Two 6305 ball bearings (25 × 62 × 17 mm) sit in one 62 mm housing bore and carry an overhung belt pulley; something must keep their outer rings 19 mm apart, to match the 32 mm collar on the shaft that separates the inner rings. It stands still while the shaft and the inner rings, 36.8 mm across, turn inside it at up to 300 rpm, and it bears only the light axial push between the rings, since the belt's pull passes straight into the housing. Yearly need: 16.

This is a plain ring, and the load on it is slight, so 6061 aluminium will do. It is turned and parted off in one clamping, then tumbled to take off the burrs.

The height of 19 mm is the size that matters. It must agree with the shaft's collar, or the bearings are pushed against each other.

The outside is 61.8 mm, which slides into the 62 mm bore with 0.1 mm all round and leaves the locating to the bearings. The bore is 48 mm. That clears the turning inner rings by 5.6 mm and the collar by 8 mm, and still leaves a face 6.9 mm wide. About 3.5 mm of it bears on each outer ring, between the ring's rounded edge and the seal, which lies slightly sunk at about 52.7 mm and inward; for so light a push that is ample. No groove or hole is needed.

The model, in FreeCAD:

```python
"""Bearing spacer."""

import FreeCAD as App
import Part
from FreeCAD import Vector

BEARING = dict(d=62, w=17)  # 6305-2RS; balls and seals count to the outer ring
HOUSING = dict(upper=-49, lower=-85, passage=48)
SPACER = dict(
    d=BEARING["d"] - 0.2,
    bore=HOUSING["passage"],
    h=HOUSING["upper"] - BEARING["w"] - HOUSING["lower"],
)


def disc(d, z0, z1):
    return Part.makeCylinder(d / 2, z1 - z0, Vector(0, 0, z0))


part = disc(SPACER["d"], 0, SPACER["h"])
part = part.cut(disc(SPACER["bore"], 0, SPACER["h"]))

result = part
Part.show(result)
```
